Your part slows an air piston over its last 15 mm or so. It enters a lip seal in the cap, made for a 16 mm shaft, and from then on exhaust air may leave only past your part. The passage must narrow as the piston nears its stop, yet never close, or the piston won't get home. Nobody will adjust it. Entry speed is up to 1 m/s.

Datum is the piston face at the root of a metal hub, 11.08 mm across and 2.5 mm long. Beyond the hub follows metal of 11.95 mm, and on one side a 14 mm nut head starts at 20.5 mm. The hub's end face is clamped and must stay free of plastic.

With the piston home, the seal's lip touches 3.6 mm from the datum. The lip's free bore is 15.2 mm. The cap's pocket is 17 mm wide. Two per cylinder, 10,000 a year.

The seal slides on this part at every stroke, so it is acetal: slippery and easily moulded with fine grooves.

It is 16 mm outside and 20 mm long, half a millimetre short of the nut head. The last 2.5 mm taper to 14 mm, smaller than the seal's free lip, so it enters without catching.

Three lengthwise grooves meter the air. They are up to 0.8 mm deep just behind the nose and slope out toward the root. Two run out about 9 and 15 mm from the tip, so they close in turn. The third is sloped as if it were 30 mm long, so at the lip's last place it is still about 0.4 mm deep and leaves some 0.5 mm². The braking itself has to be tested.

The root lip is reamed to 11.0 mm for a 0.08 mm press on the hub. It is 2.3 mm long, so the hub stands clear for clamping. Beyond it the bore is at least 12.1 mm, with 0.5° of draft.

The part in build123d (millimetres):

```python
"""Cushion sleeve."""

import math
from build123d import *

LEAD = 0.3
SLEEVE_BORE = 11
HUB_L = 2.5
SLEEVE_D, SLEEVE_L, SLEEVE_INSIDE = 16, 20, 12.1
SLEEVE_LIP = HUB_L - 0.2  # caught by the rod's shoulder or the nut, which clamp metal only
NOSE_D, NOSE_L = 14, 2.5
VENTS, VENT_R, VENT_DEEP = (10, 16, 30), 1.2, 1  # run-outs from the nose: two close in turn, the third lets the piston home
DRAFT = 0.5
UPWARD = (Align.CENTER, Align.CENTER, Align.MIN)


def half_section(*corners):
    """Half of a round piece's section, from its corners as (diameter, z)."""
    with BuildSketch(Plane.XZ) as section:
        Polygon(*[(d / 2, z) for d, z in corners], align=None)
    return section.sketch


def circle_at(piece, d, z):
    """The round edge of that diameter at that height."""
    return [e for e in piece.edges().filter_by(GeomType.CIRCLE) if abs(2 * e.radius - d) < 1e-3 and abs(e.arc_center.Z - z) < 1e-3]


def taper(length, degrees):
    """What a cone of that half angle gains in diameter."""
    return 2 * length * math.tan(math.radians(degrees))


body_l = SLEEVE_L - NOSE_L
with BuildPart() as sleeve:
    revolve(half_section(
        (SLEEVE_BORE, 0), (SLEEVE_D, 0), (SLEEVE_D - taper(body_l, DRAFT), body_l), (NOSE_D, SLEEVE_L),
        (SLEEVE_INSIDE + taper(SLEEVE_L - SLEEVE_LIP, DRAFT), SLEEVE_L), (SLEEVE_INSIDE, SLEEVE_LIP), (SLEEVE_BORE, SLEEVE_LIP)))
    chamfer(circle_at(sleeve, SLEEVE_BORE, 0), LEAD)
    for k, length in enumerate(VENTS):
        slope = math.degrees(math.atan(VENT_DEEP / length))
        with Locations(Rot(0, 0, k * 360 / len(VENTS)) * Pos(SLEEVE_D / 2 + VENT_R, 0, SLEEVE_L - length) * Rot(0, -slope, 0)):
            Cylinder(VENT_R, length + NOSE_L, align=UPWARD, mode=Mode.SUBTRACT)

result = sleeve.part
```
